- A hoist's rope ends at a socket on a load-measuring pin under the girder. This part holds one end of that pin; a second plate, 85 mm away, holds the other.
- Needed: 300 a year.
- Positions count from the girder's centreline and the underside of its flange.
- Pin: Ø30, 46 mm toward the drum, 75 down. A flag on its end takes one M10 screw, 40 further toward the drum at the same height, so that the pin can't turn.
- It spans from the keel plate, whose face is 115 away from the drum, to the side plate, whose face is 282 toward it.
- The hoist travels under the flange and must not touch it.
- Load: the rope pulls down with 24.7 kN midway between both plates. With 125% load in the standing test, each gets 24.7 × 1.25/2 = 15.4 kN.

This is a short beam with a load near its middle, so it is a plain rectangle on edge: 397 × 103 × 15 mm, laser-cut from S355 and welded at both ends.

The pin sits 161 mm from one end and 236 mm from the other. In the test, that bends the plate with 15,400 × 161 × 236/397 = 1.47 kN m. Through the Ø30 hole the section has about 25,000 mm³, which gives 59 N/mm². The pin itself presses with 15,400/(30 × 15) = 34 N/mm².

The top edge stays 20 mm under the flange. Below the hole, where the rope pulls, 33 mm of steel remain.

The pin's seat is bored after welding, in line with the one in the neighbouring plate, since the pin has to slide through both. The M10 thread beside it holds the flag and with it the direction in which the pin measures.

The part in FreeCAD (millimetres):

```python
"""Anchor plate.

x counts from the girder's centreline toward the drum, y upward from the runway rail; the flange's underside lies at y = 350.
"""

import FreeCAD as App
import Part
from FreeCAD import Vector

SIDE_X = 282
CRADLE_T, CRADLE_TOP_H = 15, 330
KEEL_X = -115
FALL_X = -46
ANCHOR_H = 275
LOAD_PIN_D = 30
LOAD_PIN_FLAG = 40


def drill(shape, d, depth, *places):
    """Holes from the places, against their z. Tapped holes have the thread's major diameter."""
    for place in places:
        shape = shape.cut(Part.makeCylinder(d / 2, depth, Vector(*place), Vector(0, 0, -1)))
    return shape


def block(xs, ys, zs):
    size = [abs(b - a) for a, b in (xs, ys, zs)]
    return Part.makeBox(*size, Vector(min(xs), min(ys), min(zs)))


part = block((KEEL_X, SIDE_X), (ANCHOR_H - 48, CRADLE_TOP_H), (0, CRADLE_T))
part = drill(part, LOAD_PIN_D, CRADLE_T, (-FALL_X, ANCHOR_H, CRADLE_T))
part = drill(part, 10, CRADLE_T, (LOAD_PIN_FLAG - FALL_X, ANCHOR_H, CRADLE_T))

result = part
Part.show(result)
```
